- Purpose: carry a finger's push from outside a toy's body to a tiny slide switch inside.
- Datum: body axis, x forward, z up; the knob is on the right side, -y.
- Switch lever: 1.3 mm wide, 0.7 mm thick, middle at z = 2.3, tip at y = -13.2. It travels from x = -0.75 to 0.75 and comes down from above at assembly.
- Lower shell: wall from y = -14.1 to -15, top edge at z = 0, with a notch 4.5 mm wide down to z = -0.6.
- A rail, y = -13.9 to -15.1, comes down over the notch and leaves it open up to z = 3.5.
- Circuit board edge at y = -12.3.
- Finger force about 2 N, along x or inward. The switch must not take the inward push.
- 100,000 a year.

The knob sits astride the shell's edge and needs no fastener. A stem 2.4 mm wide passes through the notch. Outside is the finger tab; inside, a tongue reaches down behind the wall. The rail closes the notch from above and makes the knob captive.

The tab is 3.8 mm wide and stands out to y = -16.3. Behind it a plate 5.7 mm wide lies 0.1 mm off the rail, so an inward push goes into the rail and not into the switch.

The inner end is a fork 7 mm wide. Its pocket is 1.5 mm wide, open upward with a lead-in, so the lever drops in by itself when knob and lever both stand at the rear, and has 0.2 mm of play. The lead-in catches 0.5 mm either way, but the loose knob can slide 2.1 mm in the notch, so it must be pushed to the rear first. The pocket's end stays 0.3 mm clear of the lever's tip. At both ends of travel the stem has 0.3 mm left in the notch, so the switch's own stops and detent set the positions.

It is an ABS injection moulding, parted at half height. Upright faces without draft would drag in the mould, so they lean 0.5° each way from the parting line. The draft is taken off the plastic: over 2.9 mm that is 0.03 mm a side, and no gap gets smaller. The sizes above hold at the parting line, and the pocket's at its floor.

CAD program (build123d, mm):

```python
"""Switch knob. Drawn at the rear end of its travel, which is off. It sits astride the belly's rim, and a push on the tab goes into the rail."""

from build123d import *

STOUT_WALL = 1
PLAY = 0.1  # between mouldings
RAIL_IN = 13.9
RAIL_OUT = 15.1
LEAD_IN = 0.4
TAB_W, TAB_OUT = 3.8, 16.3
PLATE_W, PLATE_T = 5.7, 0.4
TAB_Z, PLATE_H, STEM_W, STEM_Z = (-1.8, 4), 3.4, 2.4, (-0.5, 3.3)
FORK_W = 7
FORK_T = 1.25
PARTING, DRAFT = sum(TAB_Z) / 2, 0.0088  # height of the parting line; 0.5° as a slope
FAR = 100
BOARD_T = 0.6
SWITCH_AT = (0, -10.1)
SWITCH_BODY, SWITCH_LEVER, SWITCH_TRAVEL = (6.7, 2.6, 1.4), (1.3, 1.5, 0.7), 1.5  # PCM12 slide switch
BOARD_Z = STOUT_WALL
BOARD_TOP = BOARD_Z + BOARD_T
FORK_FLOOR = BOARD_TOP + (SWITCH_BODY[2] - SWITCH_LEVER[2]) / 2 - 3 * PLAY


def crossed(front, side):
    """The solid that shows one outline along y, given in x and z, and another along x, given in y and z."""
    with BuildPart() as solid:
        with BuildSketch(Plane.XZ):
            Polygon(*front, align=None)
        extrude(amount=FAR, both=True)
        with BuildSketch(Plane.YZ.offset(-FAR)):
            Polygon(*side, align=None)
        extrude(amount=2 * FAR, mode=Mode.INTERSECT)
    return solid.part


def moulded(x, y, z):
    """A block that measures x and y at the parting line; from there its sides lean in, up and down."""
    lean = [(level, DRAFT * abs(level - PARTING)) for level in sorted({*z, PARTING})]
    front, side = [[(high - less, level) for level, less in lean] + [(low + less, level) for level, less in reversed(lean)] for low, high in (x, y)]
    return crossed(front, side)


lever_x, plate_y, fork_y = -SWITCH_TRAVEL / 2, -RAIL_OUT - PLAY, -RAIL_IN + 1.5 * PLAY
lever_tip = SWITCH_AT[1] - 0.3 - SWITCH_BODY[1] / 2 - SWITCH_LEVER[1]
(foot, top), fork_top, half = TAB_Z, STEM_Z[1], SWITCH_LEVER[0] / 2 + PLAY
with BuildPart() as knob:
    add(moulded((-TAB_W / 2, TAB_W / 2), (-TAB_OUT, plate_y), (PARTING, top)))  # upper half of the tab; the lower half mirrors it
    fillet(knob.edges().group_by(Axis.Z)[1], 0.2)
    mirror(about=Plane.XY.offset(PARTING))
    add(moulded((-PLATE_W / 2, PLATE_W / 2), (plate_y - PLATE_T, plate_y), (top - PLATE_H, top)))
    for width, low in ((FORK_W, PLAY), (STEM_W, foot)):  # fork, and its tongue behind the belly's wall
        add(moulded((lever_x - width / 2, lever_x + width / 2), (fork_y, fork_y + FORK_T), (low, fork_top)))
    with BuildSketch(Plane.YZ):  # lead-in for the rail
        Polygon((fork_y, fork_top - LEAD_IN), (fork_y + 0.2, fork_top), (fork_y + 0.2, top), (plate_y - 0.15, top), (plate_y, top - LEAD_IN), (plate_y, fork_top - LEAD_IN), align=None)
    extrude(amount=FORK_W, both=True, mode=Mode.SUBTRACT)
    add(moulded((lever_x - STEM_W / 2, lever_x + STEM_W / 2), (plate_y - PLAY, fork_y + FORK_T / 2), STEM_Z))  # stem; it runs into plate and tab, whose faces lean away
    # pocket for the lever, with its lead-in; it widens upward from its floor
    pocket_y = lever_tip - 3 * PLAY
    edge = [(half, FORK_FLOOR), (half + DRAFT * (fork_top - LEAD_IN - FORK_FLOOR), fork_top - LEAD_IN), (half + LEAD_IN, fork_top)]
    front = [(lever_x + x, z) for x, z in edge] + [(lever_x - x, z) for x, z in reversed(edge)]
    side = [(pocket_y, FORK_FLOOR), (0, FORK_FLOOR), (0, fork_top), (pocket_y - DRAFT * (fork_top - FORK_FLOOR), fork_top)]
    add(crossed(front, side), mode=Mode.SUBTRACT)

result = knob.part
```
